- A glass syringe stands upright in a holder that is open to the front. This part clamps the barrel in it, and the user removes it without tools.
- Datum: the barrel's axis and lower end. The barrel is 6.5 mm across.
- Two lugs reach from 6 mm below the datum to 6 mm above it, and from 68 to 84 mm above it. They back the glass up to 6 mm, and from 68 to 75 mm.
- On each lug a heel, 13 to 22.5 mm right of the axis, is flush with the barrel's front. The rest of the lug's front lies 0.5 mm further back.
- M3 threads face forward, 9 mm right of the axis, at 0 and 72 mm height.
- The barrel's flange is 14 mm across and starts at 77 mm. It bears upward against the holder under 20 N, but has 0.5 mm of play downward, which must not be used.
- There is 13 mm of free room in front.
- Ethanol, methanol and acetonitrile may drip on it.
- 150 a year.

The holder's heels and the barrel stand equally far forward, so a flat plate can bridge them.

- **Clamping:** the screws pull between the two supports, and the lugs lie 0.5 mm back there, so the plate presses on the glass and not on the lug. With the heel's edge at 13 mm and the screws at 9 mm, the barrel gets 4/13 of the screws' force. That grip keeps the flange from using its play.
- **Material and process:** acetal is softer than glass and withstands these solvents. A flat 3 mm plate is simply laser-cut.
- **Outline:** 28 x 80.5 mm. It ends 1.5 mm below the flange, which stands 3.75 mm forward of the plate's rear face and would otherwise hit it.
- **Slot:** 5 x 60 mm, over the barrel. It leaves one bar at each lug, so the glass is pressed where it is backed, but for the top 2 mm of the lower bar and the top 0.5 mm of the upper one. The screws pull level with the lugs, so this does no harm.
- **Holes:** 3.4 mm, for M3 thumb screws.

The model, in FreeCAD:

```python
"""Syringe keeper.

The brief's datum, the barrel's axis and lower end, is at x = 0, y = -46, z = 304. Forward is -Y, right is +X and up is +Z.
"""

import FreeCAD as App
import Part
from FreeCAD import Vector

Y = Vector(0, 1, 0)
NEEDLE_Y = -46
BARREL_Z = 304
BARREL_D = 6.5
BARREL_L = 80
FLANGE_T = 3
HOLDER_FRONT = NEEDLE_Y - BARREL_D / 2
KEEPER_T = 3
LOWER_LUG = (298, 310)
UPPER_LUG = (372, 388)
CLEARANCE = {2.5: 2.9, 3: 3.4, 4: 4.5, 5: 5.5, 6: 6.6}


def pm(half, middle=0):
    return middle - half, middle + half


def prism(span, x, z, radius):
    """Makes a box over a span of Y, with its edges along Y rounded."""
    depth = span[1] - span[0]
    box = Part.makeBox(x[1] - x[0], depth, z[1] - z[0], Vector(x[0], span[0], z[0]))
    return box.makeFillet(radius, [e for e in box.Edges if e.BoundBox.YLength > depth / 2])


KEEPER_SCREWS = [Vector(9, HOLDER_FRONT, BARREL_Z), Vector(9, HOLDER_FRONT, 376)]

faces = (HOLDER_FRONT - KEEPER_T, HOLDER_FRONT)
part = prism(faces, (-8, 20), (LOWER_LUG[0] + 1, BARREL_Z + BARREL_L - FLANGE_T - 1.5), 2)
part = part.cut(prism(faces, pm(2.5), (LOWER_LUG[1] + 2, UPPER_LUG[0]), 2))
for p in KEEPER_SCREWS:
    part = part.cut(Part.makeCylinder(CLEARANCE[3] / 2, KEEPER_T, p - Y * KEEPER_T, Y))

result = part
Part.show(result)
```
